This gear is the last one before a mower's drive wheel. It turns at 61 rpm and passes up to 148 N m in either direction, running in grease.

Its shaft has a ground seat of 25.03 mm with an 8 x 7 x 20 key, and ends in a shoulder of 31.75 mm. Measure from that shoulder, inboard positive. The pinion has 13 teeth of module 1.5 with a shift of +0.35. Its axis is 78 mm away, its teeth run from -1 to 22.5 mm, and we need 7:1.

On the pinion's axis sits another gear, 115.4 mm across, whose near face is at -1 mm. The case's floor is at 24 mm and its wall 71.5 mm from the shaft's axis. The machine has to be light. Make 100 a year.

Seven to one gives 91 teeth, and a shift of -0.35 brings them to the 78 mm centres. The tips measure 138.5 mm across, 2.3 mm clear of the wall.

The teeth are 18 mm wide and start 4 mm from the shoulder, which leaves 5 mm to the neighbouring gear. A 40 mm boss bridges those 4 mm, so the gear seats on the shoulder and the bore is 22 mm long. With 0.03 mm of interference the bore grips at about 77 MPa. At a friction of 0.12 that holds some 200 N m, so the key is a reserve.

The peak tooth force is 148 / 0.068 = 2.2 kN. The blank is turned, broached and hobbed in 16MnCr5, then case-hardened. Hardening can move the bore by as much as the 0.03 mm that it grips with, so the bore is left undersize and ground to 25 mm afterwards.

Six 36 mm holes save weight. They leave a rim of 4.8 mm under the teeth and 7 mm between holes, and the keyway points between two of them.

The part in CadQuery (millimetres):

```python
"""Wheel gear. The shaft's shoulder is at z = 40, and inboard is toward -z."""

import math
import cadquery as cq


def sin(degrees):
    return math.sin(math.radians(degrees))


def cos(degrees):
    return math.cos(math.radians(degrees))


def tan(degrees):
    return math.tan(math.radians(degrees))


KEYS = {3: (3, 1.8, 1.4), 4: (4, 2.5, 1.8), 5: (5, 3, 2.3), 6: (6, 3.5, 2.8), 8: (7, 4, 3.3)}  # DIN 6885 A by width: height, depth in shaft, in hub
BACKLASH = 0.08
GEAR_BOSS = 40
WHEEL_TEETH = 91
SHIFT = 0.35
SECOND_MODULE = 1.5
WHEEL_GEAR_Z = (18, 36, 40)
WHEEL_GEAR = (SECOND_MODULE, WHEEL_TEETH, -SHIFT, WHEEL_GEAR_Z, 25, 8, (86, 6, 30, 36))  # module, teeth, shift, faces, bore, key, lightening holes (pitch circle, count, start, diameter)


def gear_outline(module, teeth, shift, z):
    """Involute teeth cut by a hob of 20 degrees, the first on +x."""
    pitch, pressure = module * teeth / 2, math.radians(20)
    base, tip, root = pitch * math.cos(pressure), pitch + module * (1 + shift), pitch - module * (1.25 - shift)
    middle, step = (root + tip) / 2, 360 / teeth

    def polar(r, angle):
        return r * cos(angle), r * sin(angle)

    def flank(r, side, turn):
        roll = math.acos(min(base / r, 1))
        half = (math.pi / 2 + 2 * shift * tan(20) - BACKLASH / module) / teeth + math.tan(pressure) - pressure - math.tan(roll) + roll
        return polar(r, turn + side * math.degrees(half))

    outline = cq.Workplane("XY", origin=(0, 0, z)).moveTo(*flank(root, -1, 0))
    for k in range(teeth):
        turn = k * step
        outline = (
            outline.threePointArc(flank(middle, -1, turn), flank(tip, -1, turn))
            .threePointArc(polar(tip, turn), flank(tip, 1, turn))
            .threePointArc(flank(middle, 1, turn), flank(root, 1, turn))
            .threePointArc(polar(root, turn + step / 2), flank(root, -1, turn + step))
        )
    return outline.close()


def stepped_bore(d, start, end, lead=0.5):
    """A bore with a lead-in at each mouth."""
    return (
        cq.Workplane("XZ")
        .polyline([(0, start), (d / 2 + lead, start), (d / 2, start + lead), (d / 2, end - lead), (d / 2 + lead, end), (0, end)])
        .close()
        .revolve(360, (0, 0, 0), (0, 1, 0))
    )


def keyway(width, bore, start, end):
    """A DIN 6885 keyway through a hub, on +x."""
    return cq.Workplane("XY", origin=(0, 0, start)).box(bore / 2 + KEYS[width][2], width, end - start, centered=(False, True, False))


def gear_wheel(module, teeth, shift, faces, bore, key, holes):
    """faces: where the teeth begin and end, and the end of the boss beyond them. The first tooth's middle lies on +x."""
    start, shoulder, end = faces
    across, count, first, diameter = holes
    gear = gear_outline(module, teeth, shift, start).extrude(shoulder - start)
    boss = cq.Workplane("XY", origin=(0, 0, shoulder)).circle(GEAR_BOSS / 2).extrude(end - shoulder)
    lightening = (
        cq.Workplane("XY", origin=(0, 0, start))
        .polarArray(across / 2, first, 360, count)
        .circle(diameter / 2)
        .extrude(shoulder - start)
    )
    return (
        gear.union(boss)
        .cut(stepped_bore(bore, start, end))
        .cut(keyway(key, bore, start, end))
        .cut(lightening)
    )


result = gear_wheel(*WHEEL_GEAR)
```
